Compressed air leaves a fogger's compressor at about 130 °C: 90 l/min, 2.5 bar, 3.5 at most. Bring it below 60 °C before it reaches the valves and hoses. A fan blows room air at 23 °C and 2 m/s across the space, along x.

Datum: cabinet centre on the floor, x right, y rear, z up. The space is a sheet-metal channel open below and at both ends: x 52 to 165, y −139 to −1, z 314 to 398. Only the connecting ends may leave it. Hot air comes up from below by a flexible line, to a coupling for 8 mm tube at x 135, y −131, near z 300. Cool air goes into an 8 mm compression elbow at x 24, z 390.5, which opens toward the rear; the tube's end belongs at y −61. Two pipe clamps, 14 mm along the tube and 16 mm high, hold the tube to the channel: one on the front wall at x 135, z 323, the other under the roof at x 61.5, y −10.75.

The air is drawn from a room with peroxide mist and is still hot here, so no copper or brass. 200 a year.

90 l/min of air carries 1.8 W/K. To get from 130 to below 60 °C against 23 °C takes about 2 W/K of cooling surface. A bare 8 mm tube in this stream gives an estimated 48 W/m²K, so 1.9 m of it gives 2.3 W/K, and the air leaves at about 53 °C. That is to be tested.

The tube is aluminium 3003, 8 × 1 mm: it bends well, is light and contains no copper to speak of. At 3.5 bar its wall sees only about 1 MPa.

The length is wound into 9.25 turns of 32.5 mm radius. That makes a coil 73 mm across and about 128 mm long, which fits the channel. A pitch of 13 mm leaves 5 mm between turns for the air.

The quarter turn and the left-hand winding let both ends leave in the right direction. The hot tail runs straight down for 62 mm. The cool one leaves at the top, bends once at 30 mm radius and enters the elbow, so no joint is needed between.

The part in build123d (millimetres):

```python
"""Aftercooler. The origin lies on the coil's axis at its hot end, in the cabinet at x 102.5, y -131, z 358; here x points right, y down and z to the rear."""

from build123d import *

HEAVY = 2.66
DECK_T = 2.28
CHASSIS_Z, DECK_Z = 85, 410  # the chassis's top and the deck's underside
COMPRESSOR_X = 80
HEAD_Y = 82
HEAD_TOP = 162
BUFFER_H = 30
MANIFOLD = (24, -64)
AIR_INLET_Y = 9
MAIN_REACH = 28
LOOP_LEAN = 45
COIL, COIL_TUBE, COIL_WALL, COIL_R, COIL_PITCH, COIL_TURNS, HOT_TAIL, TAIL_R = (102.5, -131), 8, 1, 32.5, 13, 9.25, 62, 30
COUPLING_IN = 16
GASKET_SET = 2
FLIP = Rot(180, 0, 0)
DECK_TOP = DECK_Z + DECK_T
SUBBASE_Z = CHASSIS_Z + BUFFER_H
COMPRESSOR = Pos(COMPRESSOR_X, 0, SUBBASE_Z + HEAVY + BUFFER_H)
MANIFOLD_AT = Pos(*MANIFOLD, DECK_TOP + GASKET_SET) * Rot(0, 0, 180)
MAIN_FITTINGS = [COMPRESSOR * Pos(0, -HEAD_Y - 35, HEAD_TOP - 12) * Rot(90, 0, 0) * Rot(0, 0, 270 - LOOP_LEAN), MANIFOLD_AT * Pos(0, AIR_INLET_Y) * FLIP * Rot(0, 0, 90)]  # x along the tube
COIL_L = COIL_TURNS * COIL_PITCH
COOL_TAIL = (COIL[0] - MANIFOLD[0] - TAIL_R, COIL[1] + COIL_L - TAIL_R - MAIN_FITTINGS[1].position.Y - MAIN_REACH + COUPLING_IN)  # before and after its bend

with BuildSketch() as section:
    Circle(COIL_TUBE / 2)
    Circle(COIL_TUBE / 2 - COIL_WALL, mode=Mode.SUBTRACT)
with BuildLine():
    turns = Helix(COIL_PITCH, COIL_L, COIL_R, lefthand=True)
hot, cool = Plane(turns @ 0, z_dir=(0, 1, 0)) * section.sketch, Plane(turns @ 1, z_dir=(-1, 0, 0)) * section.sketch
with BuildLine() as tail:
    corner = turns @ 1 - Vector(COOL_TAIL[0] + TAIL_R, 0, 0)
    FilletPolyline(turns @ 1, corner, corner - Vector(0, 0, TAIL_R + COOL_TAIL[1]), radius=TAIL_R)
with BuildPart() as coil:
    sweep(hot, turns, is_frenet=True)
    extrude(hot, HOT_TAIL)
    sweep(cool, tail.line)

result = coil.part
```
